This cover closes the body side of the left hip drive, 150 a year, against dust, sweat and knocks. From the wearer's middle on the hip axis, with x to the left, y forward and z up, it screws to the rear frame (face at y -142; M3 at x 49, z ±30) and to the hip housing (face at x 206; M3 at y -48.5, z 0), and joins an outer cover along a seam 10 mm inside the drive's outer face (2.9 mm tapping screws at y -52, z ±44, where the covers' posts meet at x 222; M3 at x 62, z 40, where they meet at y -201). It must let through a 33 mm hip boss on the axis, two 16 mm spacers at y -36.5 and -68, a 22 x 8 mm bar at y -175 with its top at z -49.3, a cable grommet for a 12 mm hole at x 37, z 0, a 10 x 28 mm strap anchor stub that stands square to the slant between back and hip and ends at x 155.2, y -114.9, z 0, and from below an index plunger 11.5 mm across at x 88, y -171, and the key to a bar stop screw at x 88, y -181. A service plug needs a 12 mm hole in the end wall at x 27, at y -156, z 2; a key must reach four M3 screws on a 69 mm circle about x 88, z 0, and an arm swings past the hip at x 202.5.

At 150 a year a mould doesn't pay, and the piece is a large, thin tub. It is printed in ASA filament with 2 mm walls, top face down, and painted.

At the hip the wall has only the 3.5 mm between arm and housing. It lies from x 204 to 206, against the housing and 1.5 mm clear of the arm. The hip opening is 35 mm and the spacers' holes are 17, so neither boss nor spacers rub.

Seven tabs reach behind the outer cover's edge and keep the seam in line. Two posts near the hip take screws from the body side into the outer cover, and a lug at the rear holds a threaded insert for another. Four 6.5 mm holes give the key its way to the gear unit, so this cover stays on when that unit comes out. The unit's 88 mm rotor comes out to the rear, and a whole lug's lower corner would stand 1.4 mm in its way. The outer cover's screw fixes the lug at x 62, so the corner is hollowed out to 44.5 mm from the motor's axis. That leaves the rotor 0.5 mm, and 1.2 mm of wall beside the insert's hole at the thinnest. The insert is therefore set in hot: driven in cold, it could split that wall.

The frame shuts three of the key holes from behind. At the fourth, x 122.5, the wall already curves away and stands 1.8 mm off the frame, a gap that would let dust and sweat in. So that hole has a printed collar inside, 10 mm across, that reaches the frame's face at y -142.

CAD program (CadQuery, mm):

```python
"""Inner cover left. Here x runs to the wearer's right, so the cover lies at negative x; it is drawn as the right one and mirrored."""

from math import cos, degrees, dist, radians, sin, tan
import cadquery as cq


def polar(r, angle, about=(0, 0)):
    return (about[0] + r * cos(radians(angle)), about[1] + r * sin(radians(angle)))


def circle_of(count, d):
    return [polar(d / 2, 360 * k / count) for k in range(count)]


def both_sides(half):
    """A right half outline and its mirror image about the y axis."""
    return [*half, *((-p[0], *p[1:]) for p in half[::-1] if p[0])]


def over_and_under(half):
    """An upper half outline and its mirror image about the x axis."""
    return [*half, *((p[0], -p[1], *p[2:]) for p in half[::-1] if p[1])]


def oblong(x0, x1, y0, y1, r=0):
    return [(x0, y0, r), (x1, y0, r), (x1, y1, r), (x0, y1, r)]


WALL = 2
END_X, INNER_X, OUTER_X, INNER_Y = 27, 204, 236, -140
REAR_ANGLE, SLANT_ANGLE, INNER_ANGLE = 10, 50, 42
OUTER_KNEE, INNER_KNEE_X, OUTER_R, INNER_R = (170, -193), 128, 70, 50
TOP_Z, KEEL_Z, TIP_Y, END_R = 51, -65, -1, 27
COVER_CHAMFER, TUB_EDGE_R, SEAM = 7, 4, 10
KEEL_STEP = (-9, 13)  # along the first bend, from its middle
LID_SCREW_X, LID_SCREW_Z = 62, (40, -54)
MOTOR_X = 88
ROTOR_D = 88
FRAME_HALF = (43, 46)
GEAR_SCREWS = circle_of(4, 69)
STANDOFFS = over_and_under(both_sides([(39, 30)]))
BEAM_HALF = 14
TUB_POSTS, TUB_POST_TOP, TUB_HIP_SCREW = over_and_under([(-52, 44)]), 222, (-48.5, 0)
GROMMET_AT, GROMMET_HOLE, SERVICE_PLUG_AT = (37, 0), 12, (-156, 2)
BAR_W = 22
BAR_T = 8
BAR_Y = -175
KEEPER_T = 3
LINER_T = 0.3
INDEX_Y = 4
BAR_STOP_Y = -6
ANCHOR_ALONG = 37
WING_SCREWS = [(-36.5, 0), (-68, 0)]
WING_BOSS_D = 16
BAR_TOP = -FRAME_HALF[1] - KEEPER_T - LINER_T


def turning(points):
    return 1 if sum(a[0] * b[1] - b[0] * a[1] for a, b in zip(points, [*points[1:], points[0]])) > 0 else -1


def drawn_in(points, by):
    """The polygon with each side moved inward."""
    count, way, lines, out = len(points), turning(points), [], []
    for k, a in enumerate(points):
        b = points[(k + 1) % count]
        length = dist(a[:2], b[:2])
        nx, ny = way * (a[1] - b[1]) / length, way * (b[0] - a[0]) / length
        lines.append((nx, ny, nx * a[0] + ny * a[1] + by))
    for k, p in enumerate(points):
        (a, b, c), (d, e, f) = lines[k - 1], lines[k]
        out.append(((c * e - b * f) / (a * e - b * d), (a * f - c * d) / (a * e - b * d), *p[2:]))
    return out


def pad(points, start, end, plane="XY"):
    """An outline through corners (x, y) or (x, y, corner radius), extruded between two heights above a plane."""
    corners = []
    for k, p in enumerate(points):
        here, r = cq.Vector(*p[:2]), p[2] if len(p) > 2 else 0
        back, on = ((cq.Vector(*q[:2]) - here).normalized() for q in (points[k - 1], points[(k + 1) % len(points)]))
        half = back.getAngle(on) / 2
        if r > 0:
            corners.append((here + back * (r / tan(half)), here + (back + on).normalized() * (r / sin(half) - r), here + on * (r / tan(half))))
        else:
            corners.append((here,))
    profile = cq.Workplane(plane).workplane(offset=start).moveTo(corners[-1][-1].x, corners[-1][-1].y)
    for corner in corners:
        profile = profile.lineTo(corner[0].x, corner[0].y)
        if len(corner) > 1:
            profile = profile.threePointArc(corner[1], corner[2])
    return profile.close().extrude(end - start)


def bosses(centres, d, start, end, plane="XY"):
    """Round bosses between two heights above a plane."""
    return cq.Workplane(plane).workplane(offset=start).pushPoints(centres).circle(d / 2).extrude(end - start)


CENTRE = [(0, 0)]
REAR_START = (END_X, OUTER_KNEE[1] - (OUTER_KNEE[0] - END_X) * tan(radians(REAR_ANGLE)))
SIDE_KNEE = (OUTER_X, OUTER_KNEE[1] + (OUTER_X - OUTER_KNEE[0]) * tan(radians(SLANT_ANGLE)))
INNER_SIDE_KNEE = (INNER_X, INNER_Y + (INNER_X - INNER_KNEE_X) * tan(radians(INNER_ANGLE)))


def upright(point, heading, z=0):
    """An upright plane through a point of the plan, x along the heading, facing to the right of it."""
    return cq.Plane((*point, z), xDir=(*polar(1, heading), 0), normal=(*polar(1, heading - 90), 0))


def on_outer_face(along, z=0):
    """The plane that touches the outer face so far from the housing's inner end."""
    first, second = (OUTER_R * tan(radians(a) / 2) for a in (SLANT_ANGLE - REAR_ANGLE, 90 - SLANT_ANGLE))
    point, heading = REAR_START, REAR_ANGLE
    for straight, bend in ((dist(REAR_START, OUTER_KNEE) - first, SLANT_ANGLE - REAR_ANGLE), (dist(OUTER_KNEE, SIDE_KNEE) - first - second, 90 - SLANT_ANGLE), (along, 0)):
        step = min(along, straight)
        turn = min(degrees((along - step) / OUTER_R), bend)
        point = polar(2 * OUTER_R * sin(radians(turn) / 2), heading + turn / 2, polar(step, heading, point))
        heading, along = heading + turn, along - step - radians(turn) * OUTER_R
    return upright(point, heading, z)


def under_outer_face(depth):
    """In plan, all that lies deeper than this under the outer face."""
    start = polar(-60, REAR_ANGLE, REAR_START)
    return drawn_in([start, (*OUTER_KNEE, OUTER_R - depth), (*SIDE_KNEE, OUTER_R - depth), (OUTER_X, 120), (start[0], 120)], depth)


def housing_body(inset):
    """The housing's skin, or the room inside a wall of that thickness."""
    plan = [REAR_START, (*OUTER_KNEE, OUTER_R - inset), (*SIDE_KNEE, OUTER_R - inset), (OUTER_X, 70), (INNER_X, 70),
            (*INNER_SIDE_KNEE, INNER_R + inset), (INNER_KNEE_X, INNER_Y, INNER_R + inset), (END_X, INNER_Y)]
    top = TOP_Z - inset
    step = [(-60, KEEL_Z), (KEEL_STEP[0], KEEL_Z, 24 - inset), (KEEL_STEP[1], -TOP_Z, 16 + inset), (260, -TOP_Z), (260, -90), (-60, -90)]
    around_tip = (
        cq.Workplane("YZ").workplane(offset=INNER_X - 5)
        .moveTo(TIP_Y, -top)
        .threePointArc((TIP_Y + top, 0), (TIP_Y, top))
        .lineTo(TIP_Y, 70)
        .lineTo(TIP_Y + 100, 70)
        .lineTo(TIP_Y + 100, -70)
        .lineTo(TIP_Y, -70)
        .close()
        .extrude(50)
    )
    return (
        pad(drawn_in(plan, inset), KEEL_Z + inset, top)
        .edges("|Y").edges("<X").fillet(END_R - inset)
        .cut(pad(drawn_in(step, -inset), -300, 60, upright(OUTER_KNEE, REAR_ANGLE)))
        .cut(around_tip)
        .edges(cq.selectors.NearestToPointSelector((OUTER_X - inset, -25, top))).chamfer(COVER_CHAMFER - 0.6 * inset)
        .edges(cq.selectors.NearestToPointSelector((INNER_X + inset, -25, top))).fillet(TUB_EDGE_R - inset)
    )


ANCHOR_FACE = upright(polar(ANCHOR_ALONG, INNER_ANGLE, (INNER_KNEE_X, INNER_Y)), INNER_ANGLE + 180)
LUG_Y = (192, 201)
TUB_HEEL = 207.3
TUB_SCREWS = [(MOTOR_X + x, z) for x, z in STANDOFFS if x < 0]

skin, shell = housing_body(WALL / 2), housing_body(0).cut(housing_body(WALL))

inside = bosses(TUB_POSTS, 9.4, INNER_X, TUB_POST_TOP, "YZ")
for y, z in TUB_POSTS:
    inside = inside.union(pad(oblong(y - 3, y + 3, z, z * 1.2), INNER_X, TUB_POST_TOP, "YZ"))
inside = inside.union(pad(oblong(LID_SCREW_X - 4.5, LID_SCREW_X + 4.5, LID_SCREW_Z[0] - 4.5, TOP_Z + 5, 3), *LUG_Y, "XZ"))
inside = inside.union(bosses([(MOTOR_X + x, z) for x, z in GEAR_SCREWS[:1]], 10, -INNER_Y - 5, WALL - INNER_Y, "XZ"))  # collar from the curved wall to the frame's face
for along, wall in ((70, TOP_Z), (105, TOP_Z), (190, TOP_Z), (330, TOP_Z), (48, KEEL_Z), (190, -TOP_Z), (330, -TOP_Z)):  # tabs that lap the seam
    way = 1 if wall > 0 else -1
    face = on_outer_face(along, wall - way * WALL)
    inside = inside.union(pad(oblong(-10, 10, -1.6 * way, way), -SEAM - 4, -SEAM - 0.5, face))
    inside = inside.union(pad(oblong(-10, 10, -1.6 * way, -0.3 * way), -SEAM - 1, 1.6 - SEAM, face))
inside = inside.intersect(skin)

cover = (
    shell
    .intersect(pad(under_outer_face(SEAM + 0.3), -90, 90))
    .union(inside)
    .cut(pad(oblong(-50, 300, -90, 90), TUB_HEEL, TUB_HEEL + 50, "XZ"))
    .cut(bosses([SERVICE_PLUG_AT], 12, END_X - 1, END_X + 4, "YZ"))
    # openings on the body side and underneath
    .cut(bosses(TUB_POSTS, 3.2, INNER_X, TUB_POST_TOP, "YZ"))
    .cut(bosses(TUB_POSTS, 6.2, INNER_X - 1, TUB_POST_TOP - 2, "YZ"))
    .cut(bosses([(LID_SCREW_X, LID_SCREW_Z[0])], 4, *LUG_Y, "XZ"))
    .cut(bosses([(MOTOR_X, 0)], ROTOR_D + 1, *LUG_Y, "XZ"))  # hollows the lug's lower corner, so that the rotor comes out past it
    .cut(bosses(CENTRE, 35, INNER_X - 1, INNER_X + 4, "YZ"))
    .cut(bosses([TUB_HIP_SCREW], 3.6, INNER_X - 1, INNER_X + 4, "YZ"))
    .cut(bosses(TUB_SCREWS, 3.6, -INNER_Y - 1, 4 - INNER_Y, "XZ"))
    .cut(bosses(WING_SCREWS, WING_BOSS_D + 1, INNER_X - 12, INNER_X + 4, "YZ"))
    .cut(bosses([GROMMET_AT], GROMMET_HOLE, -INNER_Y - 1, 4 - INNER_Y, "XZ"))
    .cut(bosses([(MOTOR_X + x, z) for x, z in GEAR_SCREWS], 6.5, -INNER_Y - 6, 4 - INNER_Y, "XZ"))  # to the gear unit's screws; the frame shuts them from behind, the one nearest the hip by its collar
    .cut(pad(oblong(-5.6, 5.6, -BEAM_HALF - 0.6, BEAM_HALF + 0.6), -4.5, 1.5, ANCHOR_FACE))
    .cut(pad(oblong(BAR_Y - BAR_W / 2 - 0.7, BAR_Y + BAR_W / 2 + 0.7, BAR_TOP - BAR_T - 0.7, BAR_TOP + 0.7, 1), END_X - 1, END_X + END_R, "YZ"))
    .cut(pad(oblong(MOTOR_X - 8, MOTOR_X + 8, BAR_Y + BAR_STOP_Y - 4, BAR_Y + INDEX_Y + 8, 6), KEEL_Z - 1, KEEL_Z + 3))
)

result = cover.mirror("YZ")
```
